Twenty-one paper-wrapped cables run in one upright row past a transformer's core. They are laid from the side into half-round grooves in a wooden support. Design the piece that closes the support over them.

- The support's face is flat and 20 mm wide. Its grooves are at 18 mm pitch and 11.8 mm in diameter; the 6th, 13th and 20th from below are 13.5 mm.
- Two M8 insulating bolts, 65 mm long, pass through it 20 mm below the lowest and 20 mm above the highest cable. They also pass 28 mm of support and take a 6.8 mm nut.
- Hand-bent cables may spring outward with 40 N each.
- Up to 5 kV between neighbours, under oil at 85 °C, so no metal.
- 300 a year.

This is a beam held only at its ends. The bolts are 400 mm apart, and 21 cables push with 840 N in all, which bends it with 840 × 400/8 = 42 N m.

I make it 28 mm deep and 20 mm thick, as thick as the support. Under the largest groove 21 mm of depth is left, and the stress there is about 28 MPa. Densified wood carries that, insulates under oil and needs no metal. The bolts suit the depth too: 28 + 28 + 6.8 = 62.8 mm of their 65.

The grooves mirror the support's, so each cable is gripped all round, and at least 5 mm of wood stands between neighbours. The ends run 15 mm past the bolts, 430 mm in all, so the 9 mm holes do not split out. The two outer corners are rounded to 5 mm. The cap is routed from board and drilled across.

CAD program (CadQuery, mm):

```python
"""Cleat cap. Its grooved face lies on x = 0; y counts upward from the middle of the core's top yoke, 120 mm above the lowest cable."""

import cadquery as cq

T6 = 6.35
T10 = 9.53
T16 = 15.88
T19 = 19.05
SEAL_GAP = 3.2
CLEAR = {3: 3.4, 4: 4.5, 5: 5.5, 6: 6.6, 8: 9, 10: 11, 12: 13.5, 16: 18, 20: 22}
SKID_H = 82.55
WALL_H = 1468
FLOOR_TOP = SKID_H + T10
RIM_Z = FLOOR_TOP + WALL_H
RIM_GAP = T6
COVER_Z = RIM_Z + T16 + RIM_GAP
COVER_TOP = COVER_Z + T10
WINDOW_H = 760
PACKETS = [(250, 70), (230, 120), (200, 166), (165, 200), (120, 230)]  # strip width, stack over it: 47,410 mm2 in a 260 circle
YOKE_H = PACKETS[0][0]
LEG_L = WINDOW_H + YOKE_H
FOOT_PAD_T = 2
YOKE_Z = FLOOR_TOP + T19 + FOOT_PAD_T + YOKE_H / 2
TOP_YOKE_Z = YOKE_Z + LEG_L
CLEAT_T = 20
LEAD_PITCH = 18
LEAD_HOLE, FIRST_LEAD_HOLE = 11.8, 13.5  # grip 50 and 70 mm2
LEAD_DROP, CAP_W, CAP_END = 306, 28, 15  # the middle lead lies so far under the tap changer's head
PAD_T = T19 + SEAL_GAP
TAP_Z = COVER_TOP + PAD_T
TAPS = 7
LEAD_TAPS = (7, 6, 5, 4, 2, 1, 3)  # the leads of a phase as they lie in the cleats, from below


def lead_z(phase, row):
    return TAP_Z - LEAD_DROP + ((1 - phase) * TAPS + row - TAPS // 2) * LEAD_PITCH


def split_line(datum, numbers, bolt_out):
    """Along a cleat's split, over the datum: (height, diameter) of these taps' leads, the two bolts so far beyond the last leads, and the two ends."""
    seats = [(lead_z(phase, LEAD_TAPS.index(number)) - datum, FIRST_LEAD_HOLE if number == 1 else LEAD_HOLE) for phase in range(3) for number in numbers]
    beyond = lambda out: (min(seats)[0] - out, max(seats)[0] + out)
    return {"seats": seats, "bolts": beyond(bolt_out), "ends": beyond(max(bolt_out, 0) + CAP_END)}


CLEAT_SPLIT = split_line(TOP_YOKE_Z, LEAD_TAPS, 20)


def split_holes(body, line, u):
    """The leads' seats along the split at u, and the bolts' holes across it."""
    for v, d in line["seats"]:
        body = body.cut(cq.Workplane("XY").moveTo(u, v).circle(d / 2).extrude(CLEAT_T))
    bolts = (
        cq.Workplane("YZ", origin=(u - CAP_W, 0, 0))
        .pushPoints([(v, CLEAT_T / 2) for v in line["bolts"]])
        .circle(CLEAR[8] / 2)
        .extrude(2 * CAP_W)
    )
    return body.cut(bolts)


line = CLEAT_SPLIT

low, high = line["ends"]
cap = (
    cq.Workplane("XY", origin=(0, low, 0))
    .box(CAP_W, high - low, CLEAT_T, centered=False)
    .edges("|Z and >X")
    .fillet(5)
)

result = split_holes(cap, line, 0)
```
